Design the piece that joins a camera robot's turning spindle to the column above it. Heights are from the top of the fixed bearing ring below.

The spindle ends in a Ø33.95 mm head, its top at 4 mm, with four M4 threads on a 27 mm circle. The column's foot starts at 12 mm, with a central Ø20 mm bore 2.5 mm deep and four M5 threads on 30 × 36 mm. The piece also holds a Ø6 mm stop pin at 27 mm radius, which runs in a 4 mm deep groove in the ring and reaches 3 mm into it. It should cover that groove and the ring's screw recesses, which reach 42 mm radius.

It carries 3.7 kg, a 50 N sideways push 163 mm up, and 6 N·m when the drive stalls on the pin. One a year, indoors.

Two round neighbours must share one axis, so this is a turned part with both centring features on it. Underneath, a 2 mm deep recess of Ø34 takes the Ø33.95 spindle head. On top, a 2 mm spigot of Ø19.95 enters the column's bore.

The disc is Ø86 × 10 mm in 6061-T6. It covers the ring's screw recesses with 1 mm to spare in radius and runs 2 mm above the ring.

The two screw sets come from opposite sides. The M4 heads sink in from above, under the column, and keep 3.5 mm of metal beneath them. The M5 heads sink in from below, where they must not touch the ring, and keep 4.5 mm.

The stop pin is pressed into a hole 0.02 mm under its size. A stall loads it with 6/0.027 = 222 N, about 3.5 mm from the flange, which is some 37 MPa in the pin.

CAD program (CadQuery, mm):

```python
"""Pan flange. The top of the bearing ring, from which the brief counts heights, is at z = 182."""

import cadquery as cq

CLEAR = {2: 2.4, 3: 3.4, 4: 4.5, 5: 5.5}
COUNTERBORE = {3: (6.5, 3.2), 4: (8, 4.5), 5: (10, 5.5)}  # diameter, depth
LEAD = 0.4  # lead-in of bores, spigots and shaft ends
PILOT = 0.05
GRIP = 0.02  # interference of bearing seats, pins and plugs
STOP_D = 6
FLANGE_D = 86
FLANGE_UNDER = 184
FLANGE_Z = 194
STOP_R = 27
SPINDLE_HEAD_D = 34
FLANGE_BORE = 12
RECESS = 2
SPINDLE_TOP = FLANGE_UNDER + RECESS
SPIGOT_D = 20

SPIGOT_R = (SPIGOT_D - PILOT) / 2
SPIGOT_TOP = FLANGE_Z + RECESS

FLANGE_SECTION = [
    (FLANGE_BORE / 2, SPIGOT_TOP),
    (SPIGOT_R - LEAD, SPIGOT_TOP),
    (SPIGOT_R, SPIGOT_TOP - LEAD),
    (SPIGOT_R, FLANGE_Z),
    (FLANGE_D / 2 - 1, FLANGE_Z),
    (FLANGE_D / 2, FLANGE_Z - 1),
    (FLANGE_D / 2, FLANGE_UNDER + LEAD),
    (FLANGE_D / 2 - LEAD, FLANGE_UNDER),
    (SPINDLE_HEAD_D / 2 + LEAD, FLANGE_UNDER),
    (SPINDLE_HEAD_D / 2, FLANGE_UNDER + LEAD),
    (SPINDLE_HEAD_D / 2, SPINDLE_TOP),
    (FLANGE_BORE / 2, SPINDLE_TOP),
]

top = cq.Workplane("XY", origin=(0, 0, SPIGOT_TOP))
underside = cq.Workplane(cq.Plane((0, 0, FLANGE_UNDER), (1, 0, 0), (0, 0, -1)))

flange = (
    cq.Workplane("XZ")
    .polyline(FLANGE_SECTION)
    .close()
    .revolve(360, (0, 0, 0), (0, 1, 0))
    # spindle screws
    .copyWorkplane(top)
    .polarArray(13.5, 0, 360, 4)
    .cboreHole(CLEAR[4], COUNTERBORE[4][0], COUNTERBORE[4][1] + RECESS)
    # block screws
    .copyWorkplane(underside)
    .rarray(30, 36, 2, 2)
    .cboreHole(CLEAR[5], *COUNTERBORE[5])
    # stop pin
    .copyWorkplane(underside)
    .pushPoints([(-STOP_R, 0)])
    .cskHole(STOP_D - GRIP, STOP_D - GRIP + 2 * LEAD, 90)
)

result = flange
```
